- Job: joins the lower end of a conveyor arm's side beam to the pivot on which the arm swings.
- Datum: the pivot axis. The journal is 60 mm in diameter and 21 mm long, between the plane of the beam's outer face and an 84 mm shoulder.
- The beam is a 60 x 120 mm tube. It ends 100 mm short of the axis, and its centre line runs 18 mm below it.
- The beam has two cross sleeves of 18 mm bore on its centre line, 190 and 280 mm from the axis.
- Load on each plate: about 1 kN down and 0.9 kN along the arm, from belt tension.
- Motion: a slow swing through 25°, day and night, in paper dust, with no regular greasing.
- 120 a year.

The 21 mm journal leaves room for a 20 mm plate and 1 mm of end play. I laser-cut it from S235 and bore the eye to 65 mm for a wrapped bronze bush with a PTFE lining, 60 x 65 x 20. The lining runs dry; a plain bronze bush would need regular grease. The bush sees about 1.35 kN / (60 x 20) = 1.1 MPa.

The eye has a 55 mm outside radius, which leaves 22.5 mm of steel round the bush. A straight tail runs 350 mm back along the beam, from 55 mm below the axis to 34 mm above it. It takes M16 bolts through both sleeves in 17.5 mm holes.

The downward load bends the tail at the first bolt: 1,000 N x 190 mm = 190 N m. Over a section 89 mm high less the hole, that is under 10 MPa, so the bush and the bolts set the thickness, not strength. The plate is painted.

The part in CadQuery (millimetres):

```python
"""Arm foot plate."""

import math

import cadquery as cq

CLEAR = {4: 4.5, 5: 5.5, 6: 6.6, 8: 9, 10: 11, 12: 13.5, 16: 17.5}  # ISO 273 clearance holes
THICK_T = 20
ARM_BEAM = (60, 120, 4)
ARM_V = -18
ARM_TOP = ARM_V + ARM_BEAM[1] / 2
EYE_R, EYE_L, EYE_BUSH = 55, 350, 65
TAKE_UP_BOLTS = (190, 280)

way = -1
top = ARM_TOP - 8

piece = (
    cq.Workplane("XY")
    .moveTo(way * EYE_L, top)
    .lineTo(way * EYE_L, -EYE_R)
    .lineTo(0, -EYE_R)
    .threePointArc((-way * EYE_R, 0), (way * math.sqrt(EYE_R**2 - top**2), top))
    .close()
    .pushPoints([(0, 0)])
    .circle(EYE_BUSH / 2)
    .pushPoints([(way * u, ARM_V) for u in TAKE_UP_BOLTS])
    .circle(CLEAR[16] / 2)
    .extrude(THICK_T)
)

result = piece
```
